Datum: top face of the grip piston, on the axis, up positive, in mm.
- Carries a piston's force up through a gripper's swivel drive to the crosshead that works the jaws.
- Piston: M4 × 0.7 through its centre, 6.7 high.
- Crosshead: its underside is at 86.6, with a slot 5 wide and 1.5 deep that must stop it turning on the rod; an M3 screw comes down through it.
- Guide: one bronze bore, Ø6, from 72.8 to 86.6.
- Three O-rings 5.5 × 1.5 seal on the rod. It is pushed up through all of them at assembly, crosshead end first.
- Stroke 14.8; it also turns 180° in two of the seals.
- 229 N pull and 251 N push at 8 bar.
- Damp air and grease.
- 600 required yearly.

Strength is no problem: 229 N on the 3 mm relief behind the thread is 32 MPa. The seals decide the rod. It is 303 stainless, turned at both ends and ground centreless to Ø5.96, which leaves 0.04 in the guide.

Everything at the upper end must pass through three O-rings without cutting them. The nose is therefore a slim cone, 0.35 a side over 1.2 mm. The two flats, 4.92 apart, run out on an 8 mm radius instead of ending in a step, and the edges are rounded by tumbling.

The rod is 88.1 long above the piston, so it seats on the floor of the crosshead's slot and the flats engage over the slot's 1.5 mm. An M3 thread 6.5 deep in the end takes the screw, with nearly 1 mm of wall left at the flats. At the foot the rod's shoulder sits on the piston, with an M4 thread below it.

The part in build123d (millimetres):

```python
"""Grip rod. Runs through partition, swivel piston and shaft, and turns with the head. Origin: on the piston."""

from dataclasses import dataclass
from math import radians, sin, tan
from build123d import *

@dataclass(frozen=True)
class Drilling:
    """A hole as a drawing calls it out. Depths count from the face."""
    d: float            # finished diameter
    depth: float        # of that diameter
    pilot: float = 0    # drill under a thread or a reamer
    drilled: float = 0  # depth of the pilot
    pitch: float = 0    # of a thread
    lead: float = 0.2   # chamfer at the mouth
    head: tuple = ()    # counterbore: diameter, depth
    point: int = 140    # of the drill; 180 leaves a flat floor
    through: bool = False


LEAD = 0.3          # lead-in of bores, spigots and shaft ends
FLAT_PLAY = 0.08    # across milled drive flats, off the shaft
SEAL_LEAD, SEAL_LEAD_L = 0.35, 1.2                      # 16 deg cone over which a moving seal goes in
LOWER_H = 27.5
DECK_H = 46                         # upper housing, from the joint face to the deck
NECK_H = 8
UPPER_H = DECK_H + NECK_H
ROD_BORE = 6
ROD_D = ROD_BORE - 0.04
ROD_THREAD_D = 4
ROD_THREAD_L = 6.5
ROD_RELIEF_D = 3
ROD_RELIEF_L = 1.5
ROD_THREAD_CHAMFER = 0.5
ROD_FLATS, ROD_FLATS_L, ROD_FLATS_CUT, ROD_FLATS_R = 5, 1.5, 1.7, 8     # they run out at 20 deg, so the seals slide over them
ROD_END_THREAD = Drilling(3, 6.5, 2.5, 8, 0.5)
GRIP_PISTON_Z, GRIP_PISTON_H = 2.5, 6.7
SHOULDER_H = 0.5
PLATE_H = 6
PIVOT_Z = 18.8
LINK_L = 8.5
TOGGLE_ANGLE = 0.7                  # of the links with the jaws shut: a third of the pins' friction angle, so they lock
CROSS_DOWN = 3.1
HEEL_DROP = 8
PLATE_Z = LOWER_H + UPPER_H + SHOULDER_H
HEAD_Z = PLATE_Z + PLATE_H
JAW_Z = HEAD_Z + PIVOT_Z
HEEL_Z = JAW_Z - HEEL_DROP
CROSS_Z = HEEL_Z + LINK_L * sin(radians(TOGGLE_ANGLE))
ROD_Z = GRIP_PISTON_Z + GRIP_PISTON_H
ROD_L = CROSS_Z - CROSS_DOWN + ROD_FLATS_L - ROD_Z
OUTWARD = {"+X": (1, 0, 0), "-X": (-1, 0, 0), "+Y": (0, 1, 0), "-Y": (0, -1, 0), "+Z": (0, 0, 1), "-Z": (0, 0, -1)}


def half_section(points):
    """The (radius, z) outline of a turned piece, ready to revolve about Z."""
    with BuildSketch(Plane.XZ) as section:
        with BuildLine():
            Polyline(*points, close=True)
        make_face()
    return section.sketch


def rounded_outline(corners):
    """A flat outline through (u, v) or (u, v, corner radius)."""
    with BuildSketch() as outline:
        with BuildLine():
            Polyline(*[c[:2] for c in corners], close=True)
        make_face()
        for u, v, radius in (c for c in corners if len(c) == 3):
            fillet(outline.vertices().sort_by_distance((u, v, 0))[0], radius)
    return outline.sketch


def across_y(outline, y):
    """An (x, z) outline, stood up in the plane at y; its normal is -Y."""
    return Plane.XZ.offset(-y) * outline


def drill(hole, face, points):
    """Cuts a Drilling into the piece being built, at points on the face that looks that way."""
    r, core = hole.d / 2, (hole.pilot or hole.d) / 2
    if hole.head:
        mouth = [(hole.head[0] / 2, 0), (hole.head[0] / 2, -hole.head[1]), (r, -hole.head[1])]
    else:
        mouth = [(r + hole.lead, 0), (r, -hole.lead)] if hole.lead else [(r, 0)]
    if hole.through:
        end = [(r, -hole.depth - 0.5), (0, -hole.depth - 0.5)]
    else:
        bottom = hole.drilled or hole.depth
        step = [(core, -hole.depth), (core, -bottom)] if hole.pilot else []
        end = [(r, -hole.depth), *step, (0, -bottom - round(core / tan(radians(hole.point / 2)), 3))]
    with BuildPart(mode=Mode.PRIVATE) as cutter:
        revolve(half_section([(0, 0), *mouth, *end]), Axis.Z)
    with Locations(*[Plane(p, z_dir=OUTWARD[face]) for p in points]):
        add(cutter.part, mode=Mode.SUBTRACT)


def bar_outline(d, z0, z1, edge=LEAD):
    """The outside of a round from z0 up to z1, chamfered at both ends."""
    return [(d / 2 - edge, z0), (d / 2, z0 + edge), (d / 2, z1 - edge), (d / 2 - edge, z1)]


ROD_NOSE = [(ROD_D / 2, ROD_L - SEAL_LEAD_L), (ROD_D / 2 - SEAL_LEAD, ROD_L)]
ROD_FLAT_X, ROD_FLAT_FOOT = (ROD_FLATS - FLAT_PLAY) / 2, ROD_L - ROD_FLATS_CUT - ROD_FLATS_R

tip = bar_outline(ROD_THREAD_D, -ROD_THREAD_L, -ROD_RELIEF_L, ROD_THREAD_CHAMFER)
with BuildPart() as rod:
    revolve(half_section([(0, -ROD_THREAD_L), *tip[:2], (ROD_THREAD_D / 2, -ROD_RELIEF_L), (ROD_RELIEF_D / 2, -ROD_RELIEF_L), (ROD_RELIEF_D / 2, 0),
                          (ROD_D / 2, 0), *ROD_NOSE, (0, ROD_L)]), Axis.Z)
    for side in (-1, 1):
        flat, clear = side * ROD_FLAT_X, side * (ROD_FLAT_X + 2 * ROD_FLATS_R)
        outline = rounded_outline([(flat, ROD_FLAT_FOOT, ROD_FLATS_R), (clear, ROD_FLAT_FOOT), (clear, ROD_L + 1), (flat, ROD_L + 1)])
        extrude(across_y(outline, 0), ROD_D, both=True, mode=Mode.SUBTRACT)
    drill(ROD_END_THREAD, "+Z", [(0, 0, ROD_L)])

result = rod.part
```
